A robot's hull is closed by a 2 mm 5052 deck on a foam gasket. Hooks hold its rear edge; two points near the front are drawn down by M5 × 25 screws from under the belly. We need the piece that links deck and screw at each point, 60 a year in all.

The deck's underside lies 70 mm above the equipment tray. On its way up the screw passes 13 mm of sealing washer, belly, rail and tray. It may be tightened to 6 kN. The deck's top must stay whole, with no holes or heads, and the piece comes off with the deck each time the battery is reached.

As the deck can't be pierced, the pillar is welded to its underside, and 6061 suits that. It is a plain turned rod, 10 mm across and 70 mm long, so its foot lands on the tray just as the deck reaches its height. From then on the screw clamps tray and pillar together, and the thin deck isn't pulled down any further.

The M5 thread is in the foot, 14 mm deep; 25 − 13 = 12 mm of screw enters it, over twice its diameter. The foot bears on the tray, round the screw's 5.5 mm hole, with π/4 × (9² − 5.5²) = 40 mm², and 6 kN puts 150 MPa on it. A 0.5 mm chamfer on the foot keeps its edge from digging into the tray each time the deck is closed.

The part in CadQuery (millimetres):

```python
"""Deck pillar."""

import cadquery as cq

HULL_R = 42
HULL_WALL = 3
DECK_T = 2
RAIL = (15, 6)
PILLAR_D = 10
TRAY_N = HULL_WALL + RAIL[1] - HULL_R
TRAY_T = 3
TRAY_TOP = TRAY_N + TRAY_T
PITCH = {2: 0.4, 2.5: 0.45, 3: 0.5, 4: 0.7, 5: 0.8, 6: 1, 8: 1.25}


def tapped(body, size, depth):
    """Blind threads that go in from the plane, drilled two pitches deeper."""
    return body.cboreHole(size - PITCH[size], size, depth, depth + 2 * PITCH[size])


length = HULL_R - DECK_T - TRAY_TOP
pillar = (
    cq.Workplane("XY")
    .circle(PILLAR_D / 2)
    .extrude(length)
    .faces("<Z")
    .chamfer(0.5)
)
pillar = tapped(pillar.faces("<Z").workplane(), 5, 14)

result = pillar
```
